A service cover on a robot's shoulder has to keep splashes out (IP54) after being opened many times.
- The opening in the flat casting face is pear-shaped: arcs of 57 and 30 mm radius, centres 55 mm apart, joined by tangents.
- Round it, 5 mm outside the edge, runs a rib of the cover, 1.6 mm wide. With the cover shut it stops 1.2 mm above the face, or 1.5 mm where the foam lifts the cover by the 0.3 mm of play in its snap hooks.
- Two screw bosses, 10 mm across, stand 43 mm from the small arc's centre, one on each side, 25° from the cross line toward the tail.
- The cover is thin nylon on snap hooks and two screws, so it can't press hard.
- The seal should stay on the casting when the cover comes off.
- One per arm, 200 arms a year.

A thin cover on snap hooks can only squeeze something soft, so the seal is foam, self-adhesive on the casting's side so that it stays put. It is cut flat by laser; at 200 a year no cutting die is needed.

The foam is 2 mm thick. By the screws the rib presses it to 1.2 mm, a squeeze of 40%. Where the cover hangs on its hooks the foam pushes it up by their 0.3 mm of play, to 1.5 mm, and the squeeze is 25%. That leaves 0.5 mm in reserve if the light cover bows between its hooks.

The band follows the pear shape from 3 to 7 mm outside the opening. It is 4 mm wide and centred under the 1.6 mm rib, so the rib may sit 1.2 mm off to either side and still land fully on foam. A wider band would run into the screw bosses, which clear its outer edge by just under 1 mm. It is cut as one closed loop, 128 x 156 mm, so there is no joint to leak.

The model, in build123d:

```python
"""Shoulder gasket."""

import math
from build123d import *

COVERS = {1: (86, 16, 57, 55, 30), 2: (-95, 7, 57, 58, 28), 3: (62, 14, 50, 52, 27), 4: (-91, 8, 50, 56, 24), 5: (87, 4, 42, 44, 24)}
GASKET_T = 2
GASKET_BAND = (3, 7)


def polar(r, angle):
    return r * math.cos(math.radians(angle)), r * math.sin(math.radians(angle))


def window(k, grow=0):
    """The pear-shaped opening under the cover of link k."""
    large, length, small = COVERS[k][2:]
    lean = math.degrees(math.asin((large - small) / length))
    (ax, ay), (bx, by) = polar(large + grow, lean), polar(small + grow, lean)
    with BuildSketch() as opening:
        with BuildLine():
            ThreePointArc((-ax, ay), (0, -large - grow), (ax, ay))
            Line((ax, ay), (bx, length + by))
            ThreePointArc((bx, length + by), (0, length + small + grow), (-bx, length + by))
            Line((-bx, length + by), (-ax, ay))
        make_face()
    return opening.sketch


k = 1

with BuildPart() as gasket:
    with BuildSketch():
        add(window(k, GASKET_BAND[1]))
        add(window(k, GASKET_BAND[0]), mode=Mode.SUBTRACT)
    extrude(amount=GASKET_T)

result = gasket.part
```
